This piece joins a small gearmotor to the track sprocket of an indoor rover. Measure z outward from the outer face of the frame wall.

The motor's boss, 7 mm across, stands out to z 0.5. Its 4 mm shaft ends at z 12.5 and has a flat, 3.5 mm across, from z 2.5. Two M3 pan heads, 5.6 across and 2.4 high, sit on the wall 8.5 mm either side of the axis. They must unscrew by 4 mm with your piece in place.

The sprocket has a hexagonal socket, 12.3 mm across flats, from z 21 to a 4 mm web at z 29.5. An M4 x 12 screw with a 0.8 mm washer clamps that web against your end face, so that face sets the track line.

Stall torque is 0.4 N·m, with a side pull of 15.5 N at z 31.5. The place is dry and indoors. We build 100 a year.

The sprocket's socket asks for a hexagon, so I start from 12 mm hexagon bar in 6061 and turn both ends. Nothing has to be milled.

The piece is 28 mm long, from z 1.5 to 29.5. The shaft bore is 4 mm and stops 11 mm deep. Pushed on until the shaft's tip meets that floor, the coupling sets the sprocket's line without a gauge.

The full hexagon would cover the motor's screw heads. The first 6 mm is therefore turned down to 10 mm diameter, which passes 0.7 mm inside the heads. They can back out 5.1 mm before they meet the hexagon, and 4 is needed.

Two M3 grub screws, 120° apart, hold the shaft; one bears on the flat. They sit on hexagon faces with 4 mm of metal to the bore, so a 4 mm grub does not stand out. The outer end has 10 mm of M4 thread, of which the screw uses 7.2.

The model, in CadQuery:

```python
"""Coupling. Here z runs outward from its inner end, which stands 1.5 mm off the frame wall."""

import math

import cadquery as cq

LEAD_IN = 0.4
COUPLING_AF, COUPLING_L, COUPLING_NOSE_D, COUPLING_NOSE_L, COUPLING_GAP = 12, 28, 10, 6, 1.5  # the motor's screws back out beside the nose
COUPLING_THREAD_L, COUPLING_CORE_D, COUPLING_CORE_L, COUPLING_CHAMFER = 10, 3.3, 12.5, 1.2
GRUB_Z = 8.5
GRUB_ANGLES = (90, 210)
FRAME_T = 2
SHAFT_D = 4
SHAFT_L = 14.5
COUPLING_BORE_L = SHAFT_L - FRAME_T - COUPLING_GAP  # the shaft's tip stops on the floor of the bore, and so sets the sprocket's line

nose, corner, bore, core = COUPLING_NOSE_D / 2, COUPLING_AF / 2 + 1, SHAFT_D / 2, COUPLING_CORE_D / 2
thread_end, core_end = COUPLING_L - COUPLING_THREAD_L, COUPLING_L - COUPLING_CORE_L

turned = (
    cq.Workplane("XZ")
    .polyline([
        (bore + LEAD_IN, 0), (nose, 0), (nose, COUPLING_NOSE_L), (corner, COUPLING_NOSE_L), (corner, COUPLING_L - COUPLING_CHAMFER),
        (corner - COUPLING_CHAMFER, COUPLING_L), (bore + LEAD_IN, COUPLING_L), (bore, COUPLING_L - LEAD_IN), (bore, thread_end), (core, thread_end),
        (core, core_end), (0, core_end - 0.6 * core), (0, COUPLING_BORE_L), (bore, COUPLING_BORE_L), (bore, LEAD_IN),
    ])
    .close()
    .revolve(360, (0, 0, 0), (0, 1, 0))
)

coupling = (
    cq.Workplane("XY")
    .polygon(6, COUPLING_AF / math.cos(math.pi / 6))
    .extrude(COUPLING_L)
    .intersect(turned)
)

grub_hole = cq.Workplane("YZ", origin=(0, 0, GRUB_Z)).circle(1.5).extrude(COUPLING_AF)
for angle in GRUB_ANGLES:
    coupling = coupling.cut(grub_hole.rotate((0, 0, 0), (0, 0, 1), angle))

result = coupling
```
